A robot keeps its tool level through a parallelogram. This rod is the parallelogram's long side, between a fixed anchor and a crank.

1. Distance between eye centres: 580 mm, adjustable by a few millimetres once everything is assembled, without taking an eye off its pin.
2. Eyes: bought female rod ends, M20 x 1.5. From eye centre to the threaded mouth is 77 mm and the thread is 33 mm deep. Right-hand and left-hand types are both available.
3. Each end is locked by a nut 18 mm thick.
4. Load: about 0.2 kN at rest, and up to about twice that in motion. If the arm runs into a stop, up to 5.6 kN.
5. Oil mist; it hangs in the open.
6. 400 a year.

To trim the length with both eyes pinned, the rod itself must turn, so one end has a right-hand and the other a left-hand thread. One turn changes the length by 3 mm. Two flats in the middle, 17 mm across and 20 mm long, take a spanner.

With 28 mm of thread in each eye, the rod is 580 − 2 × (77 − 28) = 482 mm long. That leaves 5 mm at the bottom of each eye for shortening. Each end is threaded for 56 mm: 28 mm in the eye, 18 mm under the lock nut, and 10 mm to spare for trimming and for backing the nut off.

The eyes fix the thread, and bright C45 bar of Ø20 takes it without being turned down. It is far stronger than needed. The thread sees 5600/272 = 21 N/mm² in a crash, and over 580 mm the bar would buckle only at about 48 kN. A thinner shank would save little and cost a turning cut.

Both ends are chamfered 1.2 mm to start the threads, and the rod is zinc plated.

The part in OpenSCAD (millimetres):

```openscad
// Rear rod.

$fn = 96;

UPPER_L = 580;
EYE_L = 77;
ROD_D = 20;
ROD_CHAMFER = 1.2;
ROD_ENGAGED = 28;
FLATS = [20, 17]; // length along the rod, width across

function rod_length(centres) = centres - 2 * (EYE_L - ROD_ENGAGED);

module chamfered_rod(d, length, c) {
    rotate_extrude()
        polygon([
            [0, 0],
            [d / 2 - c, 0],
            [d / 2, c],
            [d / 2, length - c],
            [d / 2 - c, length],
            [0, length]
        ]);
}

module rod(centres) {
    length = rod_length(centres);
    difference() {
        chamfered_rod(ROD_D, length, ROD_CHAMFER);
        for (side = [-1, 1])
            translate([side * (FLATS[1] + ROD_D) / 2, 0, length / 2])
                cube([ROD_D, ROD_D, FLATS[0]], center = true);
    }
}

rod(UPPER_L);
```
